- A window robot's tank stands on edge in use, turned any way. This part must bring water from whichever edge is lowest to two wick cords.
- Datum: robot's middle, x and y in mm.
- It lies on the tank's floor, inside a lip. The lip's inner side runs 2.75 inside the outline (28, 50), (58.3, 50), (61.6, 67), (61.6, 85), (57.5, 99), (49, 110), (28, 110), corners R3.
- A shelf from (28, 39.5) to (47, 59.5), with walls 1.6 thick, joins this room without a lip.
- Two pegs, 3.09 across and 2.5 high, at (38, 58) and (44, 100).
- Cords, 3 across, press on it near (42.3, 44.8) and (32.7, 44.8); their ends stand 1.7 above the floor.
- Flow about 0.12 ml a minute to each cord; total lift about 105 with the robot upright or level, up to 145 aslant.
- Always wet; 30,000 a year.

Since any edge can be the lowest, the mat covers the whole floor and runs on into the shelf under both cords. It then reaches the water down to the last 1.4 mm or so, and always touches the cords.

Polyester felt stays sound when wet and draws water by itself. I reckon with a capillary pull of 1.4 kPa, which equals 143 mm of water. That is enough for 105 mm of lift, but not for the 145 mm that the last water needs when the robot stands aslant. The flow has to be tested.

The felt is 2 mm thick, so the cords, which end 1.7 mm above the floor, press into it by 0.3 mm. Without that contact the wick would break there.

The edge keeps 0.15 mm from the lip, so the mat drops in flat. Its two 3 mm holes stretch over the slightly larger pegs, which hold it while the robot turns. A steel-rule die cuts outline and holes from sheet.

CAD program (build123d, mm):

```python
"""Wick mat."""

from build123d import *

TANK_CORNERS = [(28, 50), (58.3, 50), (61.6, 67), (61.6, 85), (57.5, 99), (49, 110), (28, 110)]  # holds 50 ml
TANK_WALL = 1.5
SHELF_Y = 39.5
MAT_T = 2
MAT_PEGS = [(38, 58), (44, 100)]
MAT_HOLE = 3


def tank_outline(z, inset=0, shelf=False):
    with BuildSketch(Plane.XY.offset(z)) as outline:
        Polygon(*TANK_CORNERS, align=None)
        fillet(outline.vertices(), 3)
        if shelf:
            with Locations((TANK_CORNERS[0][0], SHELF_Y)):
                Rectangle(19, 20, align=Align.MIN)
        if inset:
            offset(amount=-inset)
    return outline.sketch


with BuildPart() as mat:
    with BuildSketch():
        add(tank_outline(0, TANK_WALL + 1.4, shelf=True))
        with Locations(MAT_PEGS):
            Circle(MAT_HOLE / 2, mode=Mode.SUBTRACT)
    extrude(amount=MAT_T)

result = mat.part
```
